Two of these hold the carbon brushes of a 110 V hand-tool motor; 10,000 a year. Each must insulate a live brass tube from the housing, and let the user change the carbon from outside.

Distances are radial, from the motor's axis.

- Tube: 5 mm square, 0.45 wall, from 9.2 to 25.2, with a 2.5 mm hole in two opposite sides at 16.5. A wire is soldered on it at 12. The carbon slides in its 4.1 mm bore.
- Cap: thread M12 x 1, reaching in to 20.6, hollow 7.6 over the tube.
- Housing, split through the holder's axis: a rib from 17 to 18.35 with an 8.7 mm square opening; a round recess of 15.1 from 18.45 to 25.85; then a 12.4 mm hole to the outside.

The holder must not turn when the cap is tightened with a screwdriver. Motor heat and carbon dust surround it.

Heat beside a live tube rules out a soft plastic, so the holder is bakelite, pressed round the brass tube as an insert. The compound flows into the tube's two holes and locks it lengthwise.

A round flange, 15 mm across and 7.3 mm long, is trapped in the housing's recess, so closing the halves fixes the holder without a screw. Inboard of it an 8.5 mm square shank sits in the rib's square opening and takes the torque of the cap. The shank leaves 1.75 mm of insulation round the tube.

It stops at 14 mm from the axis, so the tube stays bare from 9.2 to 14 mm for the soldered wire.

The M12 thread starts from a floor at 20 mm, 0.6 mm below the cap's end, with a 1.5 mm wall outside it. An unscrewing core forms it.

The part in CadQuery (millimetres):

```python
"""Brush holder."""

import math
import cadquery as cq

DRAFT = 0.6
COMMUTATOR_R = 7.5
BRUSH_W = 4
CARBON_L = 11
BRUSH_SPRING_L = 7
TUBE_Y, TUBE_W, TUBE_WALL, KEY_Y, KEY_D = 9.2, 5, 0.45, 16.5, 2.5
TUBE_END = round(math.sqrt(COMMUTATOR_R**2 - BRUSH_W**2 / 4) + CARBON_L + BRUSH_SPRING_L, 2)
SHANK_Y = 14
SHANK_W = 8.6
HOLDER_Y = 18.5
HOLDER_FLOOR = 20
HOLDER_END = 25.8
HOLDER_D = 15
BRUSH_THREAD = 12


def rib(long, wide, tip, root):
    """A drafted block of that size at its tip, which grows toward its root."""
    grow = 2 * abs(root - tip) * math.tan(math.radians(DRAFT))
    return (
        cq.Workplane("XY", origin=(0, 0, tip))
        .rect(long, wide)
        .workplane(offset=root - tip)
        .rect(long + grow, wide + grow)
        .loft(ruled=True)
    )


def post(d, tip, root):
    """A drafted round post of that size at its tip."""
    length = root - tip
    root_r = d / 2 + length * math.tan(math.radians(DRAFT))
    return cq.Workplane(obj=cq.Solid.makeCone(d / 2, root_r, length, cq.Vector(0, 0, tip)))


def make_brush_tube():
    """Tube, holder, cap and brush stand along z, which is counted from the motor's axis."""
    bore = TUBE_W - 2 * TUBE_WALL
    tube = (
        cq.Workplane("XY", origin=(0, 0, TUBE_Y))
        .rect(TUBE_W, TUBE_W)
        .rect(bore, bore)
        .extrude(TUBE_END - TUBE_Y)
    )
    # the holder is moulded into two holes
    key = cq.Workplane("YZ", origin=(-TUBE_W, 0, KEY_Y)).circle(KEY_D / 2).extrude(2 * TUBE_W)
    return tube.cut(key)


thread = cq.Workplane("XY", origin=(0, 0, HOLDER_FLOOR)).circle(BRUSH_THREAD / 2).extrude(HOLDER_END)
bore = cq.Workplane("XY").rect(TUBE_W - 2 * TUBE_WALL, TUBE_W - 2 * TUBE_WALL).extrude(HOLDER_END)

result = (
    rib(SHANK_W - 0.12, SHANK_W - 0.12, SHANK_Y, HOLDER_Y)
    .union(post(HOLDER_D - 0.15, HOLDER_Y, HOLDER_END))
    .cut(thread)
    .cut(bore)
    .cut(make_brush_tube())
)
```
